A rear-view camera slides forward onto a duct robot's deck and must snap in, lock, and come off by hand. Datum is the line of two M3 threads in the deck, 17.5 either side of centre; x is rearward. The deck ends at x = 6 and then falls 12 in 10. The camera's case is 25.4 square, with its underside 9 above the deck. Under it are two studs, 4 in diameter and 4 long with heads 7 × 3, at x = 13 and 7.5 either side, and a dimple at x = 17 for an M4 ball plunger. An M3 thumb screw enters its right side at x = 17, 11.5 above the deck. A key must reach a set screw below at x = 11.5 with the camera off. Loads are 100 N down at x = 44 and 100 N rearward. 60 a year.

The clip is a foot on the deck with a cradle behind it, milled from 6061-T6. Solid sides, each topped by a lip 2 thick, hold the case with 0.15 play a side. Two slots, 4.2 wide and open to the rear, take the studs; the floor is 3.9 thick, so the studs' 4 mm shanks slide with 0.1 play. The plunger clicks into the dimple, and the thumb screw then takes the rearward 100 N.

An arch 38 wide under the cradle clears the stud heads. It leaves two bridges, 4 wide and 5 high, between foot and cradle, and these are the weak section: 100 N × 39 mm over 33 mm³ is 117 MPa, under half the yield of 6061-T6.

A 3 mm hole in the floor lets the key through to the set screw. Each side also has a blind 4 mm hole. The cradle is profiled from the rear and the foot from above and below.

CAD program (CadQuery, mm):

```python
"""Camera clip. The line of the deck's two M3 threads, x = 0 in the brief, is x = 61 here; z = 0 is the deck, and +y is the right side."""

import cadquery as cq

CLEAR = {2.5: 2.9, 3: 3.4, 4: 4.5}
SLEEVE_SCREW_X = 72.5
CLIP_X, CLIP_W, CLIP_HALF, CLIP_LOW, CLIP_TOP, CLIP_ARCH_HALF, CLIP_ARCH_TOP = 75.25, 12.5, 28.5, -2, 14.5, 19, 5.1
CLIP_JAW_T, CLIP_JAW_TOP, CLIP_EYE_D, CLIP_EYE_Z = 2, 16.5, 4, 6
CLIP_FOOT_START, CLIP_FOOT_END, CLIP_FOOT_HALF, CLIP_FOOT_T, CLIP_SCREW = 57, 66, 23, 5, (61, 17.5)
CLIP_ARCH_R, CLIP_CORNER, CLIP_BLEND, CLIP_PLAY, CLIP_EYE_DEPTH = 4, 3, 1.7, 0.15, 5
REAR_CASE_LIFT = 9
REAR_CASE_SIDE = 25.4
STUD_X = 74
STUD_Y = 7.5
STUD_D = 4
STUD_PLAY = 0.2
PLUNGER_X = 78
KEY_HOLE_D = 3
LOCK_Z = 11.5

CLIP_SCREWS = [(CLIP_SCREW[0], side * CLIP_SCREW[1]) for side in (-1, 1)]
CLIP_FRONT, CLIP_REAR = CLIP_X - CLIP_W / 2, CLIP_X + CLIP_W / 2


def mirrored(half):
    return half + [(-u, v) for u, v in half[::-1]]


def clip_cradle():
    """The cradle, before its arch is cut."""
    seat = REAR_CASE_SIDE / 2 + CLIP_PLAY
    jaw = seat + CLIP_JAW_T
    half = [(CLIP_HALF, CLIP_LOW), (CLIP_HALF, CLIP_TOP), (jaw, CLIP_TOP), (jaw, CLIP_JAW_TOP), (seat, CLIP_JAW_TOP), (seat, REAR_CASE_LIFT)]
    jaw_roots = cq.selectors.BoxSelector(
        (CLIP_FRONT, -jaw - 0.1, REAR_CASE_LIFT - 0.1), (CLIP_REAR, jaw + 0.1, CLIP_TOP + 0.1)
    )
    return (
        cq.Workplane("YZ", origin=(CLIP_FRONT, 0, 0))
        .polyline(mirrored(half))
        .close()
        .extrude(CLIP_W)
        .edges("|X and (<Y or >Y)")
        .edges(">Z")
        .fillet(CLIP_CORNER)
        .edges("|X")
        .edges(jaw_roots)
        .fillet(CLIP_BLEND)
    )


def clip_arch():
    low = CLIP_LOW - 2 * CLIP_ARCH_R
    return (
        cq.Workplane("XY", origin=(CLIP_FOOT_END, 0, low))
        .box(CLIP_REAR - CLIP_FOOT_END, 2 * CLIP_ARCH_HALF, CLIP_ARCH_TOP - low, centered=(False, True, False))
        .edges("|X and >Z")
        .fillet(CLIP_ARCH_R)
    )


def clip_foot():
    half = [(CLIP_FOOT_HALF, CLIP_FOOT_START), (CLIP_FOOT_HALF, CLIP_FRONT), (CLIP_HALF, CLIP_FRONT), (CLIP_HALF, CLIP_REAR)]
    inner_corners = cq.selectors.BoxSelector(
        (CLIP_FRONT - 1, -CLIP_FOOT_HALF - 1, 0), (CLIP_FRONT + 1, CLIP_FOOT_HALF + 1, CLIP_FOOT_T)
    )
    return (
        cq.Workplane("XY")
        .polyline([(x, y) for y, x in mirrored(half)])
        .close()
        .extrude(CLIP_FOOT_T)
        .edges("|Z and <X")
        .fillet(CLIP_CORNER)
        .edges("|Z")
        .edges(inner_corners)
        .fillet(CLIP_CORNER + 0.2)
    )


clip = clip_cradle().union(clip_foot()).cut(clip_arch())

clip = (
    clip.copyWorkplane(cq.Workplane("XY", origin=(0, 0, CLIP_FOOT_T)))
    .pushPoints(CLIP_SCREWS)
    .hole(CLEAR[3], CLIP_FOOT_T)
)

# stud slots, open to the rear
clip = (
    clip.copyWorkplane(cq.Workplane("XY"))
    .pushPoints([(STUD_X + CLIP_W / 2 + STUD_PLAY / 2, side * STUD_Y) for side in (-1, 1)])
    .slot2D(CLIP_W + STUD_D + STUD_PLAY, STUD_D + STUD_PLAY)
    .cutBlind(REAR_CASE_LIFT)
)

seat_plane = cq.Workplane("XY", origin=(0, 0, REAR_CASE_LIFT))
clip = clip.copyWorkplane(seat_plane).pushPoints([(PLUNGER_X, 0)]).hole(4, REAR_CASE_LIFT)
# with the camera off, a key reaches the tether's set screw through this hole
clip = clip.copyWorkplane(seat_plane).pushPoints([(SLEEVE_SCREW_X, 0)]).hole(KEY_HOLE_D, REAR_CASE_LIFT)

for side, plane in ((-1, "XZ"), (1, "ZX")):
    clip = (
        clip.copyWorkplane(cq.Workplane(plane, origin=(CLIP_X, side * CLIP_HALF, CLIP_EYE_Z)))
        .pushPoints([(0, 0)])
        .hole(CLIP_EYE_D, CLIP_EYE_DEPTH)
    )

# for the thumb screw
clip = (
    clip.copyWorkplane(cq.Workplane("ZX", origin=(PLUNGER_X, CLIP_HALF, LOCK_Z)))
    .pushPoints([(0, 0)])
    .hole(3, CLIP_HALF)
)

result = clip
```
